Two of these plates, side by side, make the rocker that swings a load roller down out of a pallet fork; the yearly need is 800. Seen from the side, with the rocker's pivot as datum and the fork lowered, a 32 mm hub tube lies on the pivot. The 20 mm roller axle is 140 mm toward the tip and 9 mm up, and a 20 mm push rod pin is 14.1 mm toward the heel and 33.1 mm up. As the lift begins, each plate takes 3.05 kN from the roller and 12.9 kN from the rod. The rocker turns 56°, carrying the rod pin over its highest point. The fork's top is 54 mm above the pivot, and nothing may rise past it into the pallet. The floor is 31 mm below. Across the fork the plate has 14 mm, between the roller's washers and the edge of a slot. Both pins must stay still in the plates.

The fork's top decides the outline at the rod pin. The pin passes 36 mm above the pivot, so a lug of 17 mm radius reaches 53 mm and stays 1 mm below the pallet. One of 20 mm would push it up.

The rest is a band drawn round three circles, 21 mm in radius at the hub and 19 mm at the roller. Beside the hub it is about 65 mm deep. There the roller's 3.05 kN, 123 mm away, causes only 44 MPa.

At 12 mm thick the plate bears the rod pin at 12.9 kN / (20 × 12) = 54 MPa, and has room for an M5 set screw through its edge into each pin. That keeps the pins still, so they don't wear their holes.

S355 is laser cut, welded to the hub tube, and its pin holes are reamed in line with the other plate's. The hub hole is 0.4 mm over the tube for assembly.

The part in CadQuery (millimetres):

```python
"""Rocker plate."""

import math
import cadquery as cq


def polar(r, angle):
    return r * math.cos(math.radians(angle)), r * math.sin(math.radians(angle))


def hull(*circles):
    """The outline of a band round circles (x, y, r), which are listed anticlockwise."""
    links = list(zip(circles, circles[1:] + circles[:1]))
    ways = [math.degrees(math.atan2(b[1] - a[1], b[0] - a[0]) - math.acos((a[2] - b[2]) / math.dist(a[:2], b[:2]))) for a, b in links]

    def rim(circle, angle):
        dx, dy = polar(circle[2], angle)
        return circle[0] + dx, circle[1] + dy

    outline = cq.Workplane("XY").moveTo(*rim(circles[0], ways[-1]))
    for k, (a, b) in enumerate(links):
        turn = (ways[k] - ways[k - 1]) % 360
        outline = outline.threePointArc(rim(a, ways[k] - turn / 2), rim(a, ways[k])).lineTo(*rim(b, ways[k]))
    return outline.close()


PIN_D = 20
EYE_R = 20
ROCKER_Z = 31
ROCKER_REACH = 140
ROCKER_ARM = 36
ROCKER_LEAN = 23
ROLLER_D = 80
ROCKER_T = 12
ROCKER_TUBE = (32, 5)
ROD_LUG_R = 17
ROLLER_AT = (ROCKER_REACH, ROLLER_D / 2 - ROCKER_Z)
ROD_AT = polar(ROCKER_ARM, 90 + ROCKER_LEAN)


def set_screw_hole(x=0, y=0):
    """The M5 thread for the screw that keeps a pin from turning, to be cut from the part."""
    return cq.Workplane("XZ", origin=(x, y, 0)).circle(2.5).extrude(-(EYE_R + 2))


plate = (
    hull((0, 0, 21), (*ROLLER_AT, 19), (*ROD_AT, ROD_LUG_R))
    .pushPoints([(0, 0)])
    .circle((ROCKER_TUBE[0] + 0.4) / 2)
    .pushPoints([ROLLER_AT, ROD_AT])
    .circle(PIN_D / 2)
    .extrude(ROCKER_T / 2, both=True)
    .cut(set_screw_hole(*ROLLER_AT))
    .cut(set_screw_hole(*ROD_AT))
)

result = plate
```
